This spacer joins a balance's weighing cell to the cross-shaped support under its pan, and holds the support square to the cell. Take the cell's top face as z = 0, with the origin on the load axis.

The cell, of aluminium, has M4 threads at (±5.5, 0) and 3.05 mm pin holes at (±5.5, 7), 7 mm deep. A pocket 30 mm wide opens in its top face, from 9.25 mm off the axis towards -y, and the post finds no seat there. The support's underside lies at z = 11.5 and has matching 4.5 mm and 3.05 mm holes. Between them the part passes a steel hood and the housing. Both leave an opening at least 30 mm wide round the axis, and touching either would spoil the reading.

Normal load is 61 N. When somebody leans on the pan, 280 N can come down the middle, or 140 N at 68 mm from it. Spills may reach it. We build 4,000 balances a year, with one in each.

A short round post is the quickest shape to make true: it is turned from bar, parted off and faced on its foot, then drilled and reamed. Aluminium 6061-T6 matches the cell's expansion and is not magnetic.

The height is the given 11.5 mm. The diameter is 24 mm over the first 4 mm and narrows to 23 mm at the top. The pin holes set it: their outer edge lies 10.4 mm from the axis, which leaves 1.1 mm of metal at the top. In the 30 mm opening 3 mm stays free all round.

Two 4.5 mm holes pass the M4 screws that clamp support, post and cell together. The worst tilting moment is 140 × 68 = 9.5 N m. It pulls hardest when it tips the post towards the cell's pocket, where the foot bears only out to 9.25 mm from the screws' line: about 1,030 N in all, which two M4 carry.

Two 3 mm pins are pressed through the reamed holes and stand out at both ends, so one pair squares both joints.

CAD program (FreeCAD, mm):

```python
"""Pan cone. Two pins are pressed through it and square the pan support to the cell."""

import FreeCAD as App
import Part
from FreeCAD import Vector

HUB_Z = 78.5
CONE_D, CONE_TOP_D, CONE_LAND, CONE_SCREWS, CONE_PINS = 24, 23, 4, [(-5.5, 0), (5.5, 0)], [(-5.5, 7), (5.5, 7)]
PIN_D = 3
CELL_TOP = 67


def turned(profile):
    """A solid of revolution about z from (radius, z) points."""
    points = [Vector(r, 0, z) for r, z in profile]
    face = Part.Face(Part.makePolygon(points + points[:1]))
    return face.revolve(Vector(0, 0, 0), Vector(0, 0, 1), 360)


CONE_H = HUB_Z - CELL_TOP
CONE_PROFILE = [(CONE_TOP_D / 2, CONE_H), (CONE_D / 2, CONE_LAND), (CONE_D / 2, 0)]

blank = turned([(0, CONE_H), *CONE_PROFILE, (0, 0)])
holes = [Part.makeCylinder(2.25, CONE_H + 2, Vector(x, y, -1)) for x, y in CONE_SCREWS]
holes += [Part.makeCylinder(PIN_D / 2, CONE_H + 2, Vector(x, y, -1)) for x, y in CONE_PINS]
cone = blank.cut(holes)

result = cone
Part.show(result)
```
